- Job: keep pulls and twists of a robot's knee lead off the solder joints on the knee drive's circuit board.
- Datum: the board's top face, at the centre of its 9.6 mm hole. The board is 1.6 mm thick.
- The lead comes up through the hole from a tube of 8 mm bore, turns 90° and runs outward on the board. Its solder pads are 14 mm from the centre.
- Lead: two AWG 22 wires for each pole, fine-stranded in thin ETFE and about 1.1 mm across, with a 1.2 mm signal pair between the poles, all side by side.
- A flat metal cover closes down 3.9 mm above the board. It is open within 8 mm of the centre.
- A magnet turns 0.3 mm under the board, so nothing may stand out below it.
- The knee turns through 138°, and the lead twists in the tube.
- Needed: 1,000 a year.

The cover is already there and screwed down, so I let it do the clamping. A rubber block fills the 3.9 mm under it and needs no fastener.

The block reaches 12 mm from the centre, 2 mm short of the pads. Its trough takes the four supply wires and the pair side by side: it is 4 × 1.1 + 1.2 = 5.6 mm wide, and 0.7 mm deep. The cover squeezes the supply wires by 0.4 mm and the pair by 0.5 mm. The block is 8 mm wide, which leaves a wall of just over 1 mm on each side of the trough.

A trough for one 1.6 mm core in each pole would be 4.4 mm wide and 1.2 mm deep, which is 1.2 mm too narrow for this lead. A supply wire that lay flat in it would be 0.1 mm loose under the cover, and one that rode up on another would be pinched.

A sleeve 9.7 to 9.8 mm across presses into the 9.6 mm hole and ends flush with the board's underside, clear of the magnet. Its bore flares from 8 to about 12 mm, so the lead bends over rubber and never touches the board's edge.

Press-moulding forms all this in one piece, with draft on the block and the trough.

CAD program (CadQuery, mm):

```python
"""Knee lead clamp."""

import cadquery as cq

DRAFT = 2
BOARD_T, PARTS_ROOM = 1.6, 3.9
LEAD_SQUEEZE = 0.4
ARM_WIRE = (1.6, 1.2)
ARM_CORE = 1.1  # ARM_WIRE gives each pole as one core of 1.6; it is two of these, side by side
CLAMP = 12
DRIVE_D = 86
TUBE = 9
BOARD_HOLE = TUBE + 0.6


def oblong(x0, x1, y0, y1, r):
    """A rectangle with corners of radius r."""
    outline = cq.Sketch().rect(x1 - x0, y1 - y0).vertices().fillet(r).reset()
    return outline.moved(cq.Location(cq.Vector((x0 + x1) / 2, (y0 + y1) / 2, 0)))


def drafted(outline, z0, z1, angle=DRAFT):
    """An outline at z0 that narrows by its draft toward z1; a negative angle widens it."""
    return cq.Workplane("XY", origin=(0, 0, z0)).placeSketch(outline).extrude(z1 - z0, taper=angle)


def turned(points):
    """Revolves a half section of points (r, z) about z."""
    return cq.Workplane("XZ").polyline(points).close().revolve(360, (0, 0), (0, 1))


def lead_clamp():
    """Stands on the board, z = 0. Its flared sleeve lines the board's hole. Ahead of the solder joints, the cover presses the cores and the CAN pair into its trough."""
    core, pair, bore, hole = ARM_CORE, ARM_WIRE[1], TUBE / 2 - 0.5, BOARD_HOLE / 2
    half, floor = 2 * core + pair / 2, PARTS_ROOM - core + LEAD_SQUEEZE
    sleeve = turned([
        (0, -BOARD_T), (hole - 0.15, -BOARD_T), (hole + 0.05625, -BOARD_T + 0.2),
        (hole + 0.1, 0), (hole + 0.4, 0), (hole + 0.35, 0.8), (0, 0.8),
    ])
    block = drafted(oblong(bore - 1, CLAMP, -half - 1.2, half + 1.2, 0.5), 0, PARTS_ROOM)
    passage = turned([
        (0, -BOARD_T), (bore + 0.05, -BOARD_T), (bore, 0), (bore + 0.3, 0.8), (bore + 0.9, 1.5),
        (bore + 2, floor), (bore + 2.1, PARTS_ROOM), (0, PARTS_ROOM),
    ])
    trough = drafted(oblong(0, DRIVE_D, -half, half, 0.5), floor, PARTS_ROOM + 1, -DRAFT)
    return sleeve.union(block).cut(passage).cut(trough)


result = lead_clamp()
```
